This part is the chamber of a high-vacuum shut-off valve, in which a disc closes on a flat seat. Heights are from the chamber's underside, on its main axis.

- Inlet: a 304 tube, 25.4 mm outside with 1.6 mm wall, comes from below and ends at height 1.0.
- Outlet: a tube of the same size and steel leaves at 90°. Its axis is at height 18.5, and its square end is 24.5 mm from the main axis.
- Top: a 304 ring with a 42.5 mm socket and 38.4 mm bore slips on from height 36.5 to 41.5.
- Seat: at height 3.5, for a 30 mm disc with a soft seal on 25.3 mm mean diameter. The disc lifts 10 mm, and gas must pass round it.
- Load: 225 N on the seat, and 1 bar from outside.
- All joints are permanent and helium tight, with a bake at 150 °C.
- 300 a year.

The joints must be tight for good and the neighbours are 304, so the chamber is 304 too and is welded to them. I turn a cup from bar and mill the side collar from a band left on it.

The collar stands 3.3 mm off the wall, so the outlet tube meets a flat ring and gets a plain butt weld instead of a saddle. A 3 mm blend, left by a ball mill, joins it to the wall.

The cup's floor is the seat, which saves a joint. At 3.5 mm thick it bends little: 225 N at 6.6 mm from the wall gives roughly 6 MPa. The seat is ground flat after welding. A socket 25.5 mm wide and 1 mm deep centres the inlet tube underneath.

The 38.4 mm bore runs flush into the top ring and leaves 4.2 mm round the disc for gas. The wall is 2 mm.

The part in build123d (millimetres):

```python
"""Barrel."""

from build123d import *

EDGE = 0.3  # broken edges
PLAY = 0.1  # on diameter, in spigots and weld sockets
TUBE_D, TUBE_WALL = 25.4, 1.6
TUBE_BORE = TUBE_D - 2 * TUBE_WALL
FLOOR_AT, SIDE_AT, RING_AT = 15.5, 34, 52
BARREL_D, COLLAR_REACH, COLLAR_R = 42.4, 24.5, 3
BARREL_BORE, FLOOR_T, STUB_SOCKET = 38.4, 3.5, 1
RING_SOCKET = 5
BARREL_H = RING_AT + RING_SOCKET - FLOOR_AT
COLLAR = Plane.YZ.shift_origin((0, 0, SIDE_AT - FLOOR_AT))
CUT = Mode.SUBTRACT
STANDING = (Align.CENTER, Align.CENTER, Align.MIN)


def disc(d, z, height, mode=Mode.ADD):
    """A round boss or bore on the piece's axis, from z upward."""
    with Locations((0, 0, z)):
        Cylinder(d / 2, height, align=STANDING, mode=mode)


def rims(piece, *places):
    """The round edges about the piece's axis at each (diameter, z)."""
    return [e for e in piece.edges().filter_by(GeomType.CIRCLE) for d, z in places
            if abs(2 * e.radius - d) < 1e-3 and (e.arc_center - Vector(0, 0, z)).length < 1e-3]


with BuildPart() as barrel:
    Cylinder(BARREL_D / 2, BARREL_H, rotation=(0, 0, 180), align=STANDING)
    with Locations(COLLAR):  # one with the wall, so that the side stub has a flat butt weld
        Cylinder(TUBE_D / 2, COLLAR_REACH, align=STANDING)
    fillet(barrel.edges().filter_by(GeomType.BSPLINE), COLLAR_R)
    disc(BARREL_BORE, FLOOR_T, BARREL_H, CUT)  # its floor is the seat
    with Locations(COLLAR):
        Cylinder(TUBE_BORE / 2, COLLAR_REACH, align=STANDING, mode=CUT)
    disc(TUBE_BORE, 0, FLOOR_T, CUT)
    disc(TUBE_D + PLAY, 0, STUB_SOCKET, CUT)
    chamfer(rims(barrel, (BARREL_D, 0), (TUBE_BORE, FLOOR_T)), EDGE)

result = barrel.part
```
